Between a welding robot's tool flange and the torch's shock sensor we need an adapter, 3,000 a year. Zero is the flange's face, forward positive.

Flange: pilot 62 mm, 4 mm high, behind the face; eight M4 threads on 56 mm; between two of them, on the same circle, a 4 mm dowel 4 mm proud. Behind the pilot the flange is 75 mm across. On the dowel's side it has a 4 mm gauge hole at −8, pointing outward, which must stay reachable.

The wrist's fixed front is at −15, with an oil seal of 75 × 85 in it. Spatter must not get at this seal.

Sensor: 82 mm across, 44 mm bore, four M4 screws on 70 mm, at 45° to the dowel, that reach 7 mm into the adapter. Its seat should be no more than 15 mm ahead of the flange. The torch cable runs through the middle. Peak moment: 56 N m.

Everything here is round, so the adapter is turned, from 6061-T6 to save weight at the arm's end, then drilled and tapped.

The body is a 12 mm plate with a 44 mm bore, like the sensor's. Behind, a recess 3.5 deep centres on the flange's pilot and leaves the faces in contact. The dowel hole is 4.1 mm, since the pin only sets the angle. In front, a rim 2 mm high centres the sensor.

Eight counterbored M4 screws hold it. The peak moment pulls the most loaded one with 2 × 56 / (8 × 0.028) = 500 N, well within its preload. Their heads lie below the sensor's seat.

A skirt, 96 mm outside and 78 inside, reaches back to 3 mm from the wrist's front and hides the oil seal from spatter. A 4.5 mm hole through it lets the gauge pin reach the flange.

CAD program (build123d, mm):

```python
"""Torch adapter. Its axis is z, forward positive, with the flange's face at z = 100 and the dowel toward +y.
The screws and the gauge pin's hole are first placed with x forward and z toward the dowel; seen_from(T_AXIS) turns them to the part's own axes."""

import math
from typing import NamedTuple
from build123d import *

FLANGE_X = 100
FLOOR = Location()
FORE, AFT, LEFT, RIGHT, UP, DOWN = (Vector(v) for v in ((1, 0, 0), (-1, 0, 0), (0, 1, 0), (0, -1, 0), (0, 0, 1), (0, 0, -1)))
LEAD = 0.5  # lead-in chamfer
PITCH = {3: 0.5, 4: 0.7, 5: 0.8, 6: 1.0, 8: 1.25, 10: 1.5, 12: 1.0, 16: 2.0, 20: 1.5}  # M12 and M20 are fine threads
CLEARANCE = {3: 3.4, 4: 4.5, 5: 5.5, 6: 6.6, 8: 9, 10: 11, 16: 18}
COUNTERBORE = {3: 6.5, 4: 8, 5: 10, 6: 11, 8: 15, 10: 18, 16: 33}


class Screws(NamedTuple):
    """A set of like screws. spots: under their heads; out: the way they come out; grip: what they clamp;
    sink: height of the counterbore; through: length of a thread that is tapped right through; washer: its share of the grip."""
    name: str
    spots: list
    out: Vector
    size: int
    length: float
    grip: float
    sink: float = 0
    through: float = 0
    washer: float = 0

    def moved(self, place):
        return self._replace(spots=[point(place, p) for p in self.spots], out=way(place, self.out))

    def seen_from(self, place):
        return self.moved(place.inverse())

    def holes(self, spot_face=0):
        seats = [Vector(p) - self.out * self.washer for p in self.spots]
        return Holes(self.name, seats, self.out, CLEARANCE[self.size], self.grip - self.washer + 0.5, sink=self.sink, sink_d=spot_face or COUNTERBORE[self.size])

    def holes_from_behind(self):
        return Holes(self.name, [Vector(p) - self.out * self.grip for p in self.spots], -self.out, CLEARANCE[self.size], self.grip - self.washer + self.sink + 0.5)

    def threads_from_behind(self):
        return self._replace(spots=[Vector(p) - self.out * (2 * self.grip + self.through) for p in self.spots], out=-self.out).threads()

    def counterbores(self):
        return self.holes()._replace(depth=0)

    def threads(self, spot_face=0, sink=0):
        pitch = PITCH[self.size]
        thread = self.through + 2 * pitch if self.through else self.length - self.grip + 2 * pitch
        mouths = [Vector(p) - self.out * self.grip for p in self.spots]
        return Holes(self.name, mouths, self.out, self.size - pitch, thread + 2 * pitch, self.size, thread, sink, spot_face)


class Holes(NamedTuple):
    """Drilled holes from spots inward, tapped or reamed, under a counterbore."""
    name: str
    spots: list
    out: Vector
    d: float
    depth: float
    tap: int = 0
    thread: float = 0
    sink: float = 0
    sink_d: float = 0
    reamed: bool = False

    def seen_from(self, place):
        return self._replace(spots=[point(place.inverse(), p) for p in self.spots], out=way(place.inverse(), self.out))

    def facing(self, play):
        return self._replace(out=-self.out, d=self.d + play)


class Bore(NamedTuple):
    """A round seat that rises from the middle of its floor. mouth: height of its lead-in, on seats that fit; cored: the hole that is there before."""
    name: str
    floor: tuple
    out: Vector
    d: float
    height: float
    mouth: float = 0
    cored: float = 0


class Flat(NamedTuple):
    """A milled face at a level: all that stands on it within the corners is cut away."""
    name: str
    level: float
    out: Vector
    corners: list
    height: float


def point(place, p):
    return (place * Pos(Vector(p))).position


def way(place, v):
    return point(place, v) - place.position


def at(origin, out, x=None):
    """The place of a piece whose z points along out."""
    return Location(Plane(Vector(origin), x_dir=x or (LEFT if abs(out.X) > 0.9 else FORE - out * out.X), z_dir=out))


def on(out, level, u, v):
    """A point on a face square to an axis; u and v are the two other coordinates, in the order x, y, z."""
    return Vector(level, u, v) if abs(out.X) > 0.9 else Vector(u, level, v) if abs(out.Y) > 0.9 else Vector(u, v, level)


def polar(radius, degrees, centre=(0, 0)):
    return centre[0] + radius * math.cos(math.radians(degrees)), centre[1] + radius * math.sin(math.radians(degrees))


def bolt_circle(out, level, d, count, first=0, centre=(0, 0)):
    return [on(out, level, *polar(d / 2, first + 360 * k / count, centre)) for k in range(count)]


def rounded_corners(corners):
    """For each corner (u, v, radius): the point itself, or start, middle and end of its arc."""
    result = []
    for before, here, after in zip(corners[-1:] + corners[:-1], corners, corners[1:] + corners[:1]):
        p, radius = Vector(here[:2]), here[2] if len(here) > 2 else 0
        a, b = (Vector(before[:2]) - p).normalized(), (Vector(after[:2]) - p).normalized()
        half = math.radians(a.get_angle(b)) / 2
        result.append([p + a * (radius / math.tan(half)), p + (a + b).normalized() * (radius / math.sin(half) - radius), p + b * (radius / math.tan(half))] if radius else [p])
    return result


def outline(corners):
    """A face within corners (u, v) or (u, v, radius)."""
    stations, edges = rounded_corners(corners), []
    for here, after in zip(stations, stations[1:] + stations[:1]):
        if len(here) == 3:
            edges.append(Edge.make_three_point_arc(*here))
        if (after[0] - here[-1]).length > 1e-6:
            edges.append(Edge.make_line(here[-1], after[0]))
    face = Face(Wire(edges))
    return face if face.normal_at().Z > 0 else outline(corners[::-1])


def prism(corners, axis, start, end, draft=0, edge=0):
    """An outline drawn at start and extruded along an axis to end, narrowing by draft, with its far edge rounded."""
    out = Vector([abs(c) for c in axis]) * math.copysign(1, end - start)
    plane = Plane(at(on(axis, start, 0, 0), out))
    with BuildPart() as part:
        sketch = outline([(*tuple(plane.to_local_coords(on(axis, start, *c[:2])))[:2], *c[2:]) for c in corners])
        extrude(sketch, abs(end - start), taper=draft)
        if edge:
            fillet(part.faces().sort_by(Axis.Z)[-1].edges(), edge)
    return plane.location * part.solid()


def turned(profile, place=FLOOR):
    """A profile (diameter, z) or (diameter, z, radius), revolved about z."""
    with BuildPart() as part:
        revolve(Plane.XZ * outline([(c[0] / 2, *c[1:]) for c in profile]), Axis.Z)
    return place * part.solid()


def chamfered(profile, size=LEAD):
    """An anticlockwise profile (diameter, z) with its square outer corners broken."""
    result = []
    for before, here, after in zip(profile[-1:] + profile[:-1], profile, profile[1:] + profile[:1]):
        a, b = Vector((here[0] - before[0]) / 2, here[1] - before[1]), Vector((after[0] - here[0]) / 2, after[1] - here[1])
        if here[0] and a.cross(b).Z > 0 and abs(a.dot(b)) < 1e-6 and min(a.length, b.length) > 2.5 * size:
            a, b = a.normalized() * size, b.normalized() * size
            result += [(here[0] - 2 * a.X, here[1] - a.Y), (here[0] + 2 * b.X, here[1] + b.Y)]
        else:
            result.append(here)
    return result


def cutters(feature):
    """The room that a machined feature leaves."""
    if isinstance(feature, Flat):
        return [prism(feature.corners, feature.out, feature.level, feature.level + feature.height * sum(feature.out))]
    if isinstance(feature, Bore):
        d, mouth = feature.d, feature.mouth
        wall = [(d, mouth - LEAD), (d + 2 * LEAD, mouth), (d + 2 * LEAD, feature.height)] if mouth else [(d, feature.height)]
        return [turned([(0, 0), (d, 0), *wall, (0, feature.height)], at(feature.floor, feature.out))]
    wall = [(feature.d, -feature.thread), (feature.tap, -feature.thread), (feature.tap, 0)] if feature.tap else [(feature.d, 0)]
    top = [(feature.sink_d, 0), (feature.sink_d, feature.sink), (0, feature.sink)] if feature.sink else [(0, 0)]
    hole = turned([(0, -feature.depth), *([(feature.d, -feature.depth), *wall] if feature.depth else []), *top])
    return [at(p, feature.out) * hole for p in feature.spots]


def machine(*features):
    """Cuts the features into the part that is being built."""
    for feature in features:
        add(cutters(feature), mode=Mode.SUBTRACT, clean=False)


DOWEL_D = 4


def home_hole(spot, out):
    """One of two holes that stand in line across a joint at its zero, for a gauge with two pins."""
    return Holes("Home hole", [Vector(spot)], out, DOWEL_D, 6, reamed=True)


FORK_HALF = 66
WRIST_HALF = FORK_HALF - 2
CAP_FRONT = 85
WRIST_PAD = 56
TOOL_PILOT, TOOL_CIRCLE = 62, 56
WRIST_HOME, CAP_HOME, FLANGE_HOME = (home_hole(spot, UP) for spot in ((0, WRIST_HALF - 7, 45), (CAP_FRONT - 10, 0, WRIST_PAD), (CAP_FRONT + 7, 0, 38)))
ADAPTER_D, ADAPTER_X = 96, (88, 112)
SENSOR_D = 82
ADAPTER_DOWEL = Holes("Dowel hole", [(0, TOOL_CIRCLE / 2, ADAPTER_X[1])], UP, DOWEL_D + 0.1, ADAPTER_X[1] - FLANGE_X + 0.5)  # the pilot centres and the pin only clocks
ADAPTER_PORT = Holes("Way to the home hole", [(FLANGE_HOME.spots[0].X, 0, ADAPTER_D / 2 + 0.5)], UP, CLEARANCE[4], 11)
ADAPTER_SCREWS = Screws("Adapter screw", bolt_circle(FORE, FLANGE_X + 6, TOOL_CIRCLE, 8, 22.5), FORE, 4, 12, 6, 7)
SENSOR_SCREWS = Screws("Sensor screw", bolt_circle(FORE, ADAPTER_X[1] + 9, 70, 4, 45), FORE, 4, 16, 9, 6, through=16)
T_AXIS = at((0, 0, 0), FORE)
ADAPTER = chamfered([(44, FLANGE_X), (TOOL_PILOT, FLANGE_X), (TOOL_PILOT, FLANGE_X - 3.5), (78, FLANGE_X - 3.5), (78, ADAPTER_X[0]), (ADAPTER_D, ADAPTER_X[0]), (ADAPTER_D, 100), (90, 103),
                     (90, ADAPTER_X[1] + 2), (SENSOR_D, ADAPTER_X[1] + 2), (SENSOR_D, ADAPTER_X[1]), (44, ADAPTER_X[1])])

with BuildPart() as adapter:
    add(turned(ADAPTER))
    machine(ADAPTER_SCREWS.seen_from(T_AXIS).holes(), SENSOR_SCREWS.seen_from(T_AXIS).threads(), ADAPTER_DOWEL, ADAPTER_PORT.seen_from(T_AXIS))

result = adapter.part
```
